Main body of a changer's tool half, 600 a year, for tools up to 20 kg. Datum: flange axis, coupling face z = 0, tool below. Keep it under 36 mm high, and light.

- Bottom: bolt circle and dowel of ISO 9409-1-50-4-M6; the M6 threads are in the tool.
- A steel lock sleeve, 37.97 across, z -4 to -27.4, pushes up with 2,870 N. A 31.3 mm spigot enters it from above.
- Bushes at y ±25: 7.035 across, 6.5 long, collar 8 x 1.8. Their pins reach z -8.5.
- Air at 6 bar arrives at (9, ±24), (-9, ±24) and (-24, ±9), and leaves by M5 fittings.
- A 3 mm coding pin, 4 long, at (-28, -15.5).
- An electrical module bolts to a flat at x 31.5: two M3 at y ±13.2, z -7.8.
- Parked, it hangs on four tray tabs at x ±15, each 7.5 wide and 3.2 high, reaching in to y ±29.5, with 138 N apiece. They slide 9 mm toward +x, then must leave downward. A 4 mm ball plunger faces each.

Strength at low weight points to 7075-T6, milled in six set-ups and anodised with the fits masked.

The body is 27.5 high: a 63 mm square flange over a base 58 across flats. The sleeve's 38 mm bore comes up from below and stops at z -4, so the clamp pushes on a solid shoulder: 2,870 / (π x 38 x 4) = 6 MPa in shear.

Each flank has two hooked slots. A tab first lies between a 2 mm rail and a lip, so the tool cannot lift off. After 9 mm it stands in an open channel and leaves downward. The rail bends to about 40 MPa under 138 N.

Straight 3.3 mm air holes drop from the coupling face and meet M5 ports drilled into the base's flats, so nothing needs plugging. There are eight, two of them spare. The M6 screws go in from the coupling face, with their heads sunk 6.4 mm.

CAD program (CadQuery, mm):

```python
"""Tool body."""

from math import cos, radians, sin, tan
import cadquery as cq

PITCH = {2: 0.4, 2.5: 0.45, 3: 0.5, 4: 0.7, 5: 0.8}  # ISO 261 coarse threads
DRILL_POINT = 140
EDGE = 0.3  # broken edges and hole mouths
SIDES = (1, -1)
REAM_SHORT = 0.5
BOLT_CIRCLE = 50
BOLTS = [(BOLT_CIRCLE / 2 * cos(radians(a)), BOLT_CIRCLE / 2 * sin(radians(a))) for a in (45, 135, 225, 315)]
BOLT_HOLE, BOLT_HEAD, BOLT_HEAD_DEPTH = 6.4, 10.4, 6.4
PILOT = 31.5
DOWEL, DOWEL_DEPTH, DOWEL_AT = 6, 7, (BOLT_CIRCLE / 2, 0)
WIDTH, CORNER_D, BEVEL = 63, 75, 2.5
GUIDES = [(0, side * BOLT_CIRCLE / 2) for side in SIDES]
CODE_AT = (-28, -15.5)
AIR_NEAR, AIR_FAR = 9, 24
AIR = [(x, side * y) for side in SIDES for x, y in ((AIR_NEAR, AIR_FAR), (-AIR_NEAR, AIR_FAR), (-AIR_FAR, AIR_NEAR))]
PORT = 5
TOOL_PORT_THREAD = 5
AIR_PAST = 0.8
MOUNT_Y, MOUNT_Z, MOUNT_THREAD = 13.2, 7.8, 8.5  # the module's two M3 screws
GUIDE_L = 8.5
BUSH_COLLAR = 8
BUSH_COLLAR_H = 1.8
BUSH_SUNK = 0.1
BUSH_D = 7
BUSH_L = 6.5
BUSH_RELIEF = 4
TOOL_H, FLANGE_H, FLATS, BORE_MOUTH = 27.5, 15.5, 58, 2
TOOL_AIR, TOOL_PORT_AT, TOOL_PORT_Z, TOOL_CODE, TOOL_CODE_DEPTH = 3.3, 8, -22, 3.6, 5
TOOL_PASSAGES = AIR + [(AIR_FAR, side * AIR_NEAR) for side in SIDES]
TABS = (-15, 15)
RAIL, SLOT_H, LIP, SLOT_END, LIP_END, CHANNEL_END, SLOT_R, LIP_R, SLOT_EDGE = 2, 5, 1.5, -4.25, 3, 13.5, 1.6, 0.6, 0.25
PLUNGER_Z = -RAIL - SLOT_H / 2
PLUNGER_D = 4
PLUNGER_FLANGE_H = 0.9
PLUNGER_SINK = 4.7
PLUNGER_HOLE = 5.25
SLEEVE_D = 38
SLEEVE_TOP = -4
SLEEVE_LEAD = 0.5


def facing(point, normal):
    """The place of a hole's mouth on a face with that outward normal."""
    return cq.Location(cq.Plane(origin=point, normal=normal))


def cut_hole(body, places, *steps, mouth=EDGE, point=False):
    """Cuts a stepped hole, (diameter, depth) by (diameter, depth), along -Z at each of the places."""
    outline, top = [(0, 0)], 0
    if mouth:
        outline, top = outline + [(steps[0][0] / 2 + mouth, 0)], mouth
    for d, depth in steps:
        outline, top = outline + [(d / 2, -top), (d / 2, -depth)], depth
    outline.append((0, -top - point * steps[-1][0] / 2 / tan(radians(DRILL_POINT / 2))))
    cutter = cq.Workplane("XZ").polyline(outline).close().revolve(360, (0, 0, 0), (0, 1, 0)).val()
    return body.cut(cq.Workplane("XY").pushPoints(places).eachpoint(lambda place: cutter.moved(place), True))


def core_depth(m, thread):
    """How deep the core of a blind thread is drilled."""
    return thread + 1.6 * PITCH[m]


def tap_hole(body, places, m, thread, mouth=0.2):
    return cut_hole(body, places, (m, thread), (m - PITCH[m], core_depth(m, thread)), mouth=mouth, point=True)


def rounded_outline(*corners):
    """A sketch through corners (x, y), or (x, y, radius)."""
    points = [c[:2] for c in corners]
    outline = cq.Sketch().polygon(points + points[:1])
    for x, y, r in (c for c in corners if len(c) == 3):
        outline = outline.vertices(cq.selectors.NearestToPointSelector((x, y, 0))).fillet(r).reset()
    return outline


def flank_pocket():
    """What is milled out of each flank, in x and z: two bayonet slots, open downward."""
    front, rear = TABS
    floor, under, far = -RAIL - SLOT_H, -RAIL - SLOT_H - LIP, CORNER_D / 2

    def hook(x):
        return [(x + LIP_END, under, LIP_R), (x + LIP_END, floor, LIP_R), (x + SLOT_END, floor, SLOT_R), (x + SLOT_END, -RAIL, SLOT_R)]

    return rounded_outline((-far, -TOOL_H), (-far, under), *hook(front), (front + CHANNEL_END, -RAIL, SLOT_R),
                           (front + CHANNEL_END, under, SLOT_R), *hook(rear), (far, -RAIL), (far, -TOOL_H))


r = CORNER_D / 2
body = (
    cq.Workplane("XZ")
    .polyline([(0, 0), (r - EDGE, 0), (r, -EDGE), (r, BEVEL - FLANGE_H), (r - BEVEL, -FLANGE_H), (WIDTH / 2, -FLANGE_H),
               (WIDTH / 2, -TOOL_H), (0, -TOOL_H)])
    .close()
    .revolve(360, (0, 0, 0), (0, 1, 0))
)
# the flats of flange and base
flats = cq.Workplane("XY").rect(WIDTH, WIDTH).extrude(-FLANGE_H).union(cq.Workplane("XY").rect(FLATS, FLATS).extrude(-TOOL_H))
body = body.intersect(flats)
for side in SIDES:
    pocket = cq.Workplane("XZ", origin=(0, side * FLATS / 2, 0)).placeSketch(flank_pocket()).extrude(-side * (WIDTH - FLATS))
    body = body.cut(pocket)
    body = (
        body.faces(">Y" if side > 0 else "<Y")
        .edges()
        .filter(lambda edge: edge.Center().z <= -RAIL + 0.01 and abs(edge.Center().x) < TABS[1] + LIP_END + 2)
        .chamfer(SLOT_EDGE)
    )

# coupling face
body = cut_hole(body, [(0, 0)], (PILOT, TOOL_H), mouth=BORE_MOUTH)
body = cut_hole(body, BOLTS, (BOLT_HEAD, BOLT_HEAD_DEPTH), (BOLT_HOLE, TOOL_H), mouth=EDGE / 2)
body = cut_hole(body, GUIDES, (BUSH_COLLAR + 0.1, BUSH_SUNK + BUSH_COLLAR_H), (BUSH_D, BUSH_SUNK + BUSH_L + REAM_SHORT),
                (BUSH_RELIEF, GUIDE_L + 0.5), mouth=0, point=True)
body = cut_hole(body, TOOL_PASSAGES, (TOOL_AIR, AIR_PAST - TOOL_PORT_Z), point=True)
body = cut_hole(body, [CODE_AT], (TOOL_CODE, TOOL_CODE_DEPTH), point=True)

# tool side: the sleeve's seat and the dowel hole of ISO 9409-1-50-4-M6
body = cut_hole(body, [facing((0, 0, -TOOL_H), (0, 0, -1))], (SLEEVE_D, TOOL_H + SLEEVE_TOP), mouth=SLEEVE_LEAD)
body = cut_hole(body, [facing((*DOWEL_AT, -TOOL_H), (0, 0, -1))], (DOWEL, DOWEL_DEPTH), mouth=0.2, point=True)

# two air ports in each flat of the base
for nx, ny in ((1, 0), (0, 1), (-1, 0), (0, -1)):
    mouths = [(nx * FLATS / 2 + ny * s * TOOL_PORT_AT, ny * FLATS / 2 + nx * s * TOOL_PORT_AT, TOOL_PORT_Z) for s in SIDES]
    body = tap_hole(body, [facing(mouth, (nx, ny, 0)) for mouth in mouths], PORT, TOOL_PORT_THREAD)
body = cut_hole(body, [facing((x, side * FLATS / 2, PLUNGER_Z), (0, side, 0)) for x in TABS for side in SIDES],
                (PLUNGER_SINK, PLUNGER_FLANGE_H), (PLUNGER_D, PLUNGER_HOLE), mouth=0)
body = tap_hole(body, [facing((WIDTH / 2, side * MOUNT_Y, -MOUNT_Z), (1, 0, 0)) for side in SIDES], 3, MOUNT_THREAD)

result = body
```
